The turning body of a palletizing arm needs an end stop on its fixed base, 159 mm from the turning axis; 100 are needed a year. Heights are from the floor. The stop stands in a 22 mm bore of an iron lug, from 44 to 94 mm, with an 8 mm drift hole below and an M4 set screw from the side at 56.5 mm. It passes a steel ring between 102 and 121 mm through a slot 44 mm long in the direction of swing and 23 mm wide. On the ring it carries a polyurethane bush, 24 mm across and 28 long, bored to suit. A nose on the turning body meets the bush from 128 mm up. The drive's peak of 950 N m must leave the stop straight. A full-speed run-in of about 400 J may ruin it, but not the lug or the ring, and it must then come out upward with the ring in place.

The pin has to be the weakest piece in a crash, yet stay straight under the drive. 950 N m at 159 mm is 6.0 kN, acting at a height of about 138 mm.

I turn it from quenched and tempered 42CrMo4. The shank is a slip fit in the 22 mm bore and fills its 50 mm depth. Above the lug a short cone leads to an 18 mm neck, which starts at 98 mm. There the bending stress is 6,000 x 40.5 / 573 = 420 MPa, well under this steel's yield.

The shank's section is 1.8 times as strong as the neck's, so a crash bends the neck above the lug. It has 13 mm of slot on each side to bend into. The shank stays straight and passes the 23 mm slot on its way out. A groove 5 mm wide and 1 mm deep takes the set screw's tip, so that any burr lies below the fitting surface.

CAD program (CadQuery, mm):

```python
"""J1 stop pin."""

import cadquery as cq

PLAY = 0.04
RING_PLATE = 19.05
PEDESTAL_TOP = 102
RING_TOP = PEDESTAL_TOP + RING_PLATE
RING_BUSH = (24, 28)
J1_PIN_NECK = 18
J1_PIN_SHANK = 22
J1_PIN_SEAT = (44, 94)
J1_PIN_GROOVE = (54, 59)


def turned(*profile):
    """A body of revolution about Z, from its half section (radius, height)."""
    return cq.Workplane("XZ").polyline(profile).close().revolve(360, (0, 0, 0), (0, 1, 0))


def make_j1_stop_pin():
    """A crash bends its neck, inside the ring's slot. The shank stays straight, and is drawn out upward once its set screw is loose."""
    (foot, shoulder), (low, high), top = J1_PIN_SEAT, J1_PIN_GROOVE, RING_TOP + RING_BUSH[1]
    r, neck = (J1_PIN_SHANK - PLAY) / 2, J1_PIN_NECK / 2
    return turned((0, foot), (r - 1, foot), (r, foot + 1), (r, low), (r - 1, low), (r - 1, high), (r, high), (r, shoulder), (neck, shoulder + 4),
                  (neck, top - 1), (neck - 1, top), (0, top))


result = make_j1_stop_pin()
```
